- Fixed axle that carries one free wheel beside a tracked robot's hull.
- z = 0 is the outer face of a 15 mm washer on the hull wall; z points outward, mm.
- An M5 screw comes through from inside the hull and reaches z 6.5.
- Two ball bearings, 6 bore, 3 wide, inner ring 7.2 outside. Their outermost faces are at z 18.5 and 41.5, and turning outer rings surround them.
- The wheel needs about 0.5 end play.
- A retaining washer with a 1.3 floor closes the outer end, under an M3 × 8 screw.
- Worst load: 53 N across the axis at z 30.
- The axle must be held against turning while the M5 screw is tightened.
- Damp grass; bearing seats must not rust.
- Needed: 4,000 a year.

Stainless 303 turns freely and leaves a bearing seat that needs no plating. Stock of 9 mm hexagon gives a spanner grip with no milling, and a broad foot on the washer.

The foot is tapped M5, 9 mm deep. At 4 N m the screw pulls with about 4 kN and keeps the foot seated up to 4000 × 1.5 mm = 6 N m, against 53 × 30 = 1.6 N m.

The hexagon ends at 17.75 mm. A 7 mm collar, 0.5 mm long, then meets the bearing's inner ring and stays off the turning outer ring. The journal is 5.98 mm across, so the bearings slide on. At its root it sees 53 × 11.75 / 21 = 30 MPa.

The axle is 41.75 mm long. That puts the collar and the retaining washer 0.25 mm off each bearing, which gives the 0.5 mm end play. The outer end is tapped M3, 8 mm deep.

CAD program (build123d, mm):

```python
"""Stub axle."""

import math
from build123d import *

DISC_T = 1.9  # the stock gauge nearest to 2 mm
WHEEL_PILLAR_L = 18
TRACK_Y = 107
WHEEL_IN = TRACK_Y - WHEEL_PILLAR_L / 2 - DISC_T  # y of a wheel's inner face
WHEEL_OUT = TRACK_Y + WHEEL_PILLAR_L / 2 + DISC_T
DECK_W = 152
PAN_W = DECK_W
WALL_OUT = PAN_W / 2
M3 = 3
M5 = 5
WASHER_T = 1
BEARING_BORE = 6
BEARING_FLANGE_T = 0.6
AXLE_Y = WALL_OUT + WASHER_T
AXLE_AF = 9
AXLE_CORNER_D = AXLE_AF / math.cos(math.radians(30))
FOOT_THREAD, FOOT_TAP_DRILL, FOOT_DRILL_DEPTH = 9, 4.2, 13  # M5 for the screw through the wall
AXLE_COLLAR_D, AXLE_COLLAR_L = 7, 0.5  # touches the inner ring only
END_PLAY = 0.5
JOURNAL_D = BEARING_BORE - 0.02
JOURNAL_FROM = WHEEL_IN - BEARING_FLANGE_T - END_PLAY / 2 - AXLE_Y
AXLE_L = WHEEL_OUT + BEARING_FLANGE_T + END_PLAY / 2 - AXLE_Y
END_THREAD, END_TAP_DRILL, END_DRILL_DEPTH = 8, 2.5, 10.5  # M3 in the outer end, for the retaining washer's screw
CHAMFER = 0.4


def turned(profile):
    """A half section of (r, z) points, ready to revolve about z."""
    with BuildSketch(Plane.XZ) as section:
        Polygon(*profile, align=None)
    return section.sketch


def blind_hole(mouth, way, d, depth, drill, drill_depth):
    """Half section of a tapped hole at z = mouth that runs along way, with its drill's point and a broken edge."""
    steps = [(0, 0), (d / 2 + 0.2, 0), (d / 2, 0.2), (d / 2, depth), (drill / 2, depth), (drill / 2, drill_depth), (0, drill_depth + 0.3 * drill)]
    return turned([(r, mouth + way * z) for r, z in steps])


corner, hex_end = AXLE_CORNER_D / 2, JOURNAL_FROM - AXLE_COLLAR_L
profile = [(0, 0), (AXLE_AF / 2, 0), (corner, CHAMFER), (corner, hex_end - CHAMFER), (AXLE_AF / 2, hex_end), (AXLE_COLLAR_D / 2, hex_end),
           (AXLE_COLLAR_D / 2, JOURNAL_FROM), (JOURNAL_D / 2, JOURNAL_FROM), (JOURNAL_D / 2, AXLE_L - CHAMFER), (JOURNAL_D / 2 - CHAMFER, AXLE_L), (0, AXLE_L)]
with BuildPart() as axle:
    revolve(turned(profile), Axis.Z)
    with BuildSketch():
        RegularPolygon(AXLE_AF / 2, 6, major_radius=False)
    extrude(amount=AXLE_L, mode=Mode.INTERSECT)
    revolve(blind_hole(0, 1, M5, FOOT_THREAD, FOOT_TAP_DRILL, FOOT_DRILL_DEPTH), Axis.Z, mode=Mode.SUBTRACT)
    revolve(blind_hole(AXLE_L, -1, M3, END_THREAD, END_TAP_DRILL, END_DRILL_DEPTH), Axis.Z, mode=Mode.SUBTRACT)

result = axle.part
```
